Behind the beam of a gantry loader, the lower run of a 66 x 48 mm energy chain needs a bed to lie on. The beam's rear face has a groove for M8 slot nuts; the chain's centre line is 70 mm behind that face, and its underside 46 mm below the groove's centre. From the chain's fixed pin, the lower run reaches 1,341 mm to the left at full travel, and its end bracket has two M5 holes 45 mm to the right, 14 mm either side of the chain's centre. Six lines arrive from a post 466 mm to the right. Arm plates beneath the beam start 50 mm below the groove's centre. The metal needs an M4 earth point. Chain and lines weigh a few kilograms; 60 a year.

A long, lightly loaded tray suits folded sheet. I use 1.9 mm DC01, laser-cut, folded into a channel 112 mm wide and powder-coated with the earth point masked.

The tall side, 62 mm, lies on the beam and takes six M8 screws 300 mm apart. The outer lip is 36 mm high and stands 7 mm from the chain, so the chain cannot wander off.

The floor has 4 mm between the chain and the arm plates. At 1.9 mm thick it leaves 2.1 mm clear.

The trough runs 1,345 mm left of the fixed pin, just past the last point where the chain lies flat. To the right it continues for 390 mm to carry the lines coming from the post. The chain's end bracket bolts through two 5.5 mm holes in the floor.

The part in OpenSCAD (millimetres):

```openscad
// Trough. Its tall side lies on the back of the beam, at y = 0; x = 0 is the chain's fixed pin, and z = 0 the floor's underside, 47.9 below the groove's centre.

$fn = 96;
eps = 0.01;

TROUGH_T = 1.9;
CLEAR_4 = 4.5;
CLEAR_5 = 5.5;
CLEAR_8 = 9;

function row(count, pitch) = [for (k = [0 : count - 1]) (k - (count - 1) / 2) * pitch];

POST_Y = 305;
PORTAL_TOP = 1772;
BEAM = 100;
BEAM_Z = PORTAL_TOP + BEAM / 2;
LINK_H = 48;
CHAIN_FIXED_X = -165;
CHAIN_Y = 425;
CHAIN_Z = 1800;
CHAIN_END_HOLES = [[45, -14], [45, 14]];
// behind the beam
TROUGH_FROM = -1510;
TROUGH_TO = 225;
TROUGH_W = 112;
TROUGH_BACK = 62;
TROUGH_LIP = 36;
TROUGH_Z = CHAIN_Z - LINK_H / 2 - TROUGH_T;
TROUGH_SCREW_X = [for (x = row(6, 300)) (TROUGH_FROM + TROUGH_TO) / 2 + x];
TROUGH_EARTH_AT = [-65, 20];

// Holes that go down from z = 0.
module drill(points, d, depth) {
    for (p = points)
        translate([p[0], p[1], -depth - eps])
            cylinder(d = d, h = depth + 2 * eps);
}

// A rectangle with its two lower corners rounded.
module round_bottom(x0, x1, y0, y1, r) {
    hull() {
        for (x = [x0 + r, x1 - r])
            translate([x, y0 + r]) circle(r);
        translate([x0, y0 + r]) square([x1 - x0, y1 - y0 - r]);
    }
}

// A folded U on y = 0, by its outside sizes, bent at an inside radius of t; leg0 is the taller leg.
module channel_section(x0, x1, leg0, leg1, t) {
    difference() {
        round_bottom(x0, x1, 0, leg0, 2 * t);
        round_bottom(x0 + t, x1 - t, t, leg0 + eps, t);
        translate([x1 - 2 * t, leg1]) square([3 * t, leg0 - leg1 + eps]);
    }
}

difference() {
    translate([TROUGH_FROM - CHAIN_FIXED_X, 0, 0])
        rotate([90, 0, 90])
            linear_extrude(TROUGH_TO - TROUGH_FROM)
                channel_section(0, TROUGH_W, TROUGH_BACK, TROUGH_LIP, TROUGH_T);
    rotate([90, 0, 0])
        drill([for (x = TROUGH_SCREW_X) [x - CHAIN_FIXED_X, BEAM_Z - TROUGH_Z]], CLEAR_8, TROUGH_T);
    translate([0, CHAIN_Y - POST_Y - BEAM / 2, TROUGH_T])
        drill(CHAIN_END_HOLES, CLEAR_5, TROUGH_T);
    translate([0, 0, TROUGH_T])
        drill([TROUGH_EARTH_AT], CLEAR_4, TROUGH_T);
}
```
